- Behind up to six stacked power modules stand live bars of up to 950 V. This part keeps fingers off them from the fan side, lets the cooling air out and carries the modules' signal sockets.
- Datum: the rack's middle (x across the part) and the underside of its bay section (height 0). Space: 286 wide, 0 to 622 high.
- Bay floors at heights 28 + 96k, k = 0 to 5. Air: 1,000 m³/h in all.
- It lies on four insulating bar supports, 20 high, centred at 88, 280, 376 and 568. Their M5 clamping screws pass through it at x = -79, 6 and 86.5.
- Six sockets, 16 wide and 32 high, at x = -22, heights 50 + 96k; M3 screws 12 above and below centre; leads leave backward.
- The bars' edges lie 12 mm in front of it. The DC bars run on past both its ends and turn to the cabinet's front at heights 638 and 713, and at -22 and -97. The AC bars come up past its lower end, out of a guard whose open top lies at height -7, and end at height 588.
- No gap may pass a 12 mm finger. Warm, dusty air.

Guard, air grille and socket carrier can be one flat sheet if it insulates. I rout it from 3 mm GPO-3, a glass polyester that resists tracking and flame.

The sheet is 280 x 622, which leaves 3 mm to the rack at each side. Air leaves through upright slots 9 wide, too narrow for a 12 mm finger, and 63 high. They stand at a pitch of 14, so webs of 5 remain. The rows stop at least 3.5 mm short of the bar supports, whose screws therefore pass through solid material.

Two slots are left out in each row to make a land for the signal socket, with two 3.4 holes and a 10 mm hole for its leads. That leaves 17 slots a bay and 102 in all. Together they open 102 x 550 = 56,000 mm², so 0.278 m³/s passes at about 5 m/s if it spreads over all of them.

The sheet guards the bars only between its own ends. The DC bars run on up to 91 mm above it and 97 mm below, and there a hand from the fan side can touch 950 V; over the top edge it also reaches the AC bars' tips, 34 mm down. Under the bottom edge it reaches the AC bars too, above the open top of their guard, and fingers get up between the sheet and all the bars as far as the lowest support, whose underside is at height 78. So I ask the bars' designer for an epoxy coating rated for 1,000 V DC: on the DC bars from height 580 up to their joints, on the AC bars from 580 up and over their tips, and on AC and DC bars alike from height 76 down to their joints. The AC tips stand only 10 mm above the top support, too little for an end cap to grip. The coating stops 2 mm short of the supports, because their slots are only 0.2 mm wider than the bare bars; a fingertip is too round to touch the strip left in that corner. The lowest module's clips enclose the front 14 mm of the bars at heights 38 to 62, so there the front 16 mm stays bare from 36 to 64. With the lowest bay empty, a finger from the fan side can reach this strip under the sheet's bottom edge, so the bars must never be live without a module in that bay.

The coating ends at the joints. I ask the switchgear's designer to shroud these, and the live parts beyond them, against a hand from the fan side. The sheet needs no change for any of this, but until coating and shrouds are fitted it must not be relied on alone.

CAD program (FreeCAD, mm):

```python
"""Back plane, drawn where it stands in the cabinet.

The rack's middle is y = 234 and the underside of its bay section z = 992; x runs from the bars toward the fans.
"""

import FreeCAD as App
import Part
from FreeCAD import Vector

X = Vector(1, 0, 0)
THICK = 3
RACK_Y = 234
RACK_WIDE = 286
RACK_Z = (992, 1614)
BAY_PITCH = 96
BAY_Z = [1020 + k * BAY_PITCH for k in range(6)]
BOARD_Z = 8
BOARD_T = 2
BOARD_TOP = BOARD_Z + BOARD_T
SIGNAL_Y = -22
CLIP_HIGH = 24
COMB_X = (193, 233)
COMB_Z = [BAY_Z[k] + 60 for k in (0, 2, 3, 5)]


def span(middle, size):
    return middle - size / 2, middle + size / 2


def oblong(y, z, apart, wide):
    """An upright slot through the plate, about y and z."""
    x, r = COMB_X[1], wide / 2
    low, high = span(z, apart)
    a, b = Vector(x, y + r, low), Vector(x, y + r, high)
    c, d = Vector(x, y - r, high), Vector(x, y - r, low)
    wire = Part.Wire([
        Part.LineSegment(a, b).toShape(),
        Part.Arc(b, Vector(x, y, high + r), c).toShape(),
        Part.LineSegment(c, d).toShape(),
        Part.Arc(d, Vector(x, y, low - r), a).toShape(),
    ])
    return Part.Face(wire).extrude(X * THICK)


def drill(y, z, d):
    """A round hole through the plate."""
    return Part.makeCylinder(d / 2, THICK, Vector(COMB_X[1], y, z), X)


CLAMP_HOLES = [(y, z) for z in COMB_Z for y in (155, 240, 320.5)]
SIGNAL_SOCKETS = [(RACK_Y + SIGNAL_Y, z + BOARD_TOP + CLIP_HIGH / 2) for z in BAY_Z]

y_min, y_max = span(RACK_Y, RACK_WIDE - 6)
plane = Part.makeBox(THICK, y_max - y_min, RACK_Z[1] - RACK_Z[0], Vector(COMB_X[1], y_min, RACK_Z[0]))

slots = [(RACK_Y + 14 * k, z + 15) for z in BAY_Z for k in range(-9, 10) if abs(14 * k - SIGNAL_Y) > 18]
cuts = [oblong(y, z, 54, 9) for y, z in slots]
cuts += [drill(y, z, 5.5) for y, z in CLAMP_HOLES]
cuts += [drill(y, z + dz, 3.4) for y, z in SIGNAL_SOCKETS for dz in (-12, 12)]
cuts += [drill(y, z, 10) for y, z in SIGNAL_SOCKETS]

result = plane.cut(cuts)
Part.show(result)
```
